Inside the motor case of a camera slider, the electronics sit on a shelf above the motor. Origin: middle of the shelf's underside; x across, y away from the rail.

- Supports: two 12 mm wide bars under the shelf at x = ±46, with M4 threads at y = ±66.
- Servo drive, 170 g: M4 screws at x = ±12, y = -86 and -18. Body 78 × 60 mm, 26 mm high.
- Circuit board, 96 × 64 mm, centred at y = 56: M3 spacers with 4.2 mm shanks at x = ±43, y = 29 and 83. The board lies 10 mm above the origin.
- The motor's cable gland comes up at x = 0, y = 4, to 2 mm below the shelf. Encoder and brake leads rise at x = 35.5 and -37, also at y = 4.
- Case: 116 mm wide inside, with 46 mm of height from the shelf's underside.
- The motor lies close below, so nuts there are out of reach.
- 40 a year.

Everything bolts to one level, so a flat sheet does without bends. It is 5052 aluminium, 104 × 184 mm. The width reaches the outer edges of both bars and leaves 6 mm to the case on each side.

With no room for nuts, the drive's four screws go into M4 threads in the sheet. At 4 mm of thickness they have almost six turns. The board's spacers press into four 4.2 mm holes. The four holes over the bars are 4.5 mm clearance.

Three leads come up on one line at y = 4, spread from x = -37 to 35.5. A single window, 80 × 26 mm with rounded corners, passes them all between drive and board. It also lets the motor lead bend straight up from its gland.

The outline and window are laser-cut. The threads follow in a drilling jig, and tumbling takes the edge off where cables pass.

CAD program (CadQuery, mm):

```python
"""Deck."""

import cadquery as cq

CLEAR = {3: 3.4, 4: 4.5, 5: 5.5, 6: 6.6}
TIE_AT = 46
TIE_HOLES_AT = 66
DECK_W, DECK_T, DECK_FROM, DECK_TO, DECK_HOLE, DECK_HOLE_Y = 104, 4, -92, 92, (80, 26), 4  # from the tie bars' middle
DRIVE_Y = -52
DRIVE_SCREWS = [(sx * 12, sy * 34) for sx in (-1, 1) for sy in (-1, 1)]
STANDOFF_D = 4.2
SAFETY_Y = 56
SAFETY_HOLES = [(sx * 43, sy * 27) for sx in (-1, 1) for sy in (-1, 1)]

DECK_SCREWS = [(sx * TIE_AT, sy * TIE_HOLES_AT) for sx in (-1, 1) for sy in (-1, 1)]
DECK_TAPS = [(x, DRIVE_Y + y) for x, y in DRIVE_SCREWS]
DECK_STANDOFFS = [(x, SAFETY_Y + y) for x, y in SAFETY_HOLES]


def rounded_plate(w, h, y):
    return (
        cq.Workplane("XY")
        .center(0, y)
        .rect(w, h)
        .extrude(DECK_T)
        .edges("|Z")
        .fillet(3)
    )


deck = (
    rounded_plate(DECK_W, DECK_TO - DECK_FROM, (DECK_FROM + DECK_TO) / 2)
    .cut(rounded_plate(*DECK_HOLE, DECK_HOLE_Y))
)

for spots, d in ((DECK_SCREWS, CLEAR[4]), (DECK_TAPS, 4), (DECK_STANDOFFS, STANDOFF_D)):
    deck = deck.cut(cq.Workplane("XY").pushPoints(spots).circle(d / 2).extrude(DECK_T))

result = deck
```
